Design the member that both suspension springs push up against in a robot's base. The datum is its middle, x across and y to the rear.

- Four posts with M6 threads support it at (±92, ±46).
- Spring guides hang below at (±140, 0) and stop posts at (±140, −36), each on an M4 screw from above.
- A motor driver sits on top, with four M4 screws at (±70, ±30).
- Motor leads pass at (±106, 0) in grommets for a 22 mm hole in 5 mm plate.
- A battery, 122 × 244 mm, stands 4 mm below and must not jump; a foam pad fills that gap.

On a hard bump one side takes 146 N from the spring and 500 N from the stop. The tyres' inner faces run at x = ±167.5. We build 100 a year.

One flat plate can do all these jobs, so I laser cut it from 5 mm S235 steel, tap it and zinc plate it. The grommets also suit that thickness.

It measures 320 × 120 mm, which leaves 7.5 mm to each tyre. The worst bending is at the posts: 646 N × 48 mm = 31 N m. Less the two 6.6 mm holes, the section there is 107 mm wide, so the stress is 31,000 / (107 × 25 / 6) = 70 MPa, against a yield of 235 MPa. That leaves room for the stop's load sitting off the middle.

The driver's four holes are tapped M4 in the plate, so its screws go in from above without nuts. The springs and stops have 4.5 mm clearance holes, so their screws go in from the top. The corners have a 40 mm radius.

The model, in CadQuery:

```python
"""Spring bridge. It takes both springs, holds the battery down and carries the motor driver."""

import cadquery as cq

CLEAR = {3: 3.4, 4: 4.5, 5: 5.5, 6: 6.6, 8: 9.0}
BUSH_HOLE = 22


def both(*points):
    """Each point on the -X side, then on the +X side."""
    return [(side * x, y) for side in (-1, 1) for x, y in points]


def four(x, y, at=(0, 0)):
    """The corners of a rectangle of these half sizes."""
    return [(at[0] + i * x, at[1] + j * y) for i in (-1, 1) for j in (-1, 1)]


PLATE_T = 5
BRIDGE_SIZE = (320, 120)
BRIDGE_POSTS = four(92, 46)
BRIDGE_BUSHES = both((106, 0))
DRIVER_HOLES = four(70, 30)
ARM_X = 140
SPRINGS, BUFFERS = both((ARM_X, 0)), both((ARM_X, -36))
BRIDGE_TAPS = {4: DRIVER_HOLES}

radius = 40
table = {CLEAR[6]: BRIDGE_POSTS, CLEAR[4]: SPRINGS + BUFFERS, BUSH_HOLE: BRIDGE_BUSHES, **BRIDGE_TAPS}

part = (
    cq.Workplane("XY")
    .box(*BRIDGE_SIZE, PLATE_T, centered=(True, True, False))
    .edges("|Z")
    .fillet(radius)
)
for d, places in table.items():
    part = part.faces(">Z").workplane(origin=(0, 0, 0)).pushPoints(places).hole(d)

result = part
```
